- Carries a lidar in a drone and leads its heat away to two metal posts.
- Datum: centre of the lidar's base, in the plane of that base; x right, y toward the lower, front edge; mm.
- Lidar: 65 x 65 base, 265 g, 6.5 W, M3 threads at (±18, ±24), screwed from below.
- Posts: 8 wide, centred at x ±37, their tops parallel to the base; M3 threads at (±37, 7) and (±37, 15), screwed from above with the lidar in place.
- A loom of camera leads, about 5 wide, runs forward under the lidar. Near (0, 27) it rises to about 2 below the base, then turns down. It is already there when lidar and bracket are lowered in.
- In a knock the lidar pulls with about 13 N.
- Dry room, up to 55 °C outside; 120 a year.

Heat decides the thickness here, not the 13 N load. The lidar's 6.5 W leaves by two wings, each 22 mm wide. With 3 mm aluminium, half the heat crosses the 13 mm from the edge of the plate's 48 mm middle to the post's centre line with a drop of 3.25 × 0.013 / (138 × 0.000066), about 5 K.

The wings make the plate 82 mm wide, so the post screws stand outside the lidar's 65 mm body. Their heads clear it by about 1.6 mm and can be reached from above.

The middle is only 48 x 58 mm, enough to take the four lidar screws. A 20 mm slot runs from y 8 out through the front edge. The leads stand about 1 mm into the plate's thickness between y 24 and 31, and the plate ends at y 29, so a closed hole would leave a bar on top of them.

All faces are in one plane, so it is laser cut and needs no bend. All eight holes are 3.4 mm, which gives the two posts some room to line up.

The part in build123d (millimetres):

```python
"""Lidar bracket. Its underside lies on z = 0, so the lidar's base, the datum plane, is at z = 3."""

from build123d import *

SIDES = (1, -1)  # right, left
M3_CLEAR = 3.4
LIDAR_HOLES = (36, 48)
BRACKET, BRACKET_T, BRACKET_WINGS, BRACKET_WINGS_Y, BRACKET_GAP = (48, 58), 3, (82, 22), 8, (20, 8)
PIER_AT = (37, 81.5)
PIER_TOP_SCREWS = (7, 15)


def both(*points):
    """Points of the right side, each followed by its twin on the left."""
    return [(side * p[0], *p[1:]) for p in points for side in SIDES]


def grid(pitch, y=0):
    return both((pitch[0] / 2, y - pitch[1] / 2), (pitch[0] / 2, y + pitch[1] / 2))


WING_SCREWS = both(*[(PIER_AT[0], y) for y in PIER_TOP_SCREWS])

with BuildPart() as bracket:
    with BuildSketch():
        RectangleRounded(*BRACKET, 3)
        with Locations((0, BRACKET_WINGS_Y)):
            RectangleRounded(*BRACKET_WINGS, 3)
        with Locations((0, BRACKET_GAP[1])):  # gap for the camera leads
            RectangleRounded(BRACKET_GAP[0], BRACKET[1], 3, align=(Align.CENTER, Align.MIN), mode=Mode.SUBTRACT)
        with Locations(*grid(LIDAR_HOLES), *WING_SCREWS):
            Circle(M3_CLEAR / 2, mode=Mode.SUBTRACT)
    extrude(amount=BRACKET_T)

result = bracket.part
```
